A laser's equipment cabinet needs a front door, through which its water chiller also draws air.

Datum: the middle of the opening's lower edge.

- Opening: 418 mm wide, 726 high.
- Two weld-on hinges on one side, at heights 113 and 613.
- On the other side a bar handle with M5 threads 240 mm apart, 188 from the middle and centred at 363.
- A magnetic catch holds the door shut, low down.
- The air filter, 296 x 200 mm with a 10 mm rim, is held inside by its own magnet strip, centred at a height of 128.5. It needs at least 150 cm² of free inlet, and no finger may get through.
- The door must not rattle, and is earthed by a lead.
- Volume: 150 a year.

Catch and filter both hold by magnets, which settles the metal: steel, here 1.5 mm DC01, laser-cut and folded.

The door is 412 x 720 mm and leaves a 3 mm gap all round. All four edges are bent in by 14 mm. That tray shape stiffens a sheet which would otherwise drum, hides the cut edges, and backs the face where the hinges are welded on.

For the air I cut 60 slots of 44 x 7 mm, in five columns and twelve rows. Together they open about 183 cm². A finger doesn't pass 7 mm. The field measures 268 x 172 mm, inside the filter's 276 x 180 mm opening, so no air gets round the mat and the magnet strip lies on unbroken sheet.

Two 5.5 mm holes take the handle's screws from inside. The rest of the sheet stays plain, with room for an earth stud.

The part in CadQuery (millimetres):

```python
"""Door."""

import cadquery as cq

CLEARANCE = {5: 5.5}
PLINTH_Z = (75, 112)
WAIST = 25
BODY_Z = (PLINTH_Z[1] + WAIST, 863)
SHEET = 1.5
DOOR_W = 412
DOOR_GAP = 3
DOOR_DEPTH = 14
VENTS, VENT, VENT_PITCH, VENT_Z = (5, 12), (44, 7), (56, 15), 183
HANDLE_L = 240
HANDLE_X = 188

BODY_MID = sum(BODY_Z) / 2
DOOR_H = BODY_Z[1] - BODY_Z[0] - 2 * DOOR_GAP
CORNER = 3.5 * SHEET  # the bends stop this far from the door's corners
RELIEF = 3 * SHEET  # depth of the reliefs at the ends of the bends
FLANGE_GAP = SHEET + 0.3  # the flanges stop this far from the door's corners


def at_corners(u, v, height):
    """Blocks that reach u and v inward from each corner of the door."""
    return (
        cq.Workplane("XY")
        .rect(DOOR_W, DOOR_H, forConstruction=True)
        .vertices()
        .rect(2 * u, 2 * v)
        .extrude(height)
    )


def vents(columns, rows, low, size=VENT, pitch=VENT_PITCH):
    return (
        cq.Workplane("XY")
        .center(0, low + (rows - 1) * pitch[1] / 2)
        .rarray(pitch[0], pitch[1], columns, rows)
        .rect(*size)
        .extrude(SHEET)
        .edges("|Z")
        .fillet(2)
    )


def door():
    """Seen from inside: u runs to the right and v up from the door's middle, 363 above the datum. The handle is at -u, and the outside lies on z = 0."""
    inside = (
        cq.Workplane("XY", origin=(0, 0, SHEET))
        .rect(DOOR_W - 2 * SHEET, DOOR_H - 2 * SHEET)
        .extrude(DOOR_DEPTH - SHEET)
        .faces("<Z")
        .edges()
        .fillet(SHEET)
    )
    handle_holes = (
        cq.Workplane("XY")
        .pushPoints([(-HANDLE_X, k * HANDLE_L / 2) for k in (1, -1)])
        .circle(CLEARANCE[5] / 2)
        .extrude(SHEET)
    )
    return (
        cq.Workplane("XY")
        .rect(DOOR_W, DOOR_H)
        .extrude(DOOR_DEPTH)
        .faces("<Z")
        .edges()
        .fillet(2 * SHEET)
        .cut(inside)
        # reliefs at the ends of the bends
        .cut(at_corners(CORNER, RELIEF, RELIEF))
        .cut(at_corners(RELIEF, CORNER, RELIEF))
        # gaps between the flanges
        .cut(at_corners(FLANGE_GAP, FLANGE_GAP, DOOR_DEPTH))
        .cut(vents(*VENTS, VENT_Z - BODY_MID))
        .cut(handle_holes)
    )


result = door()
```
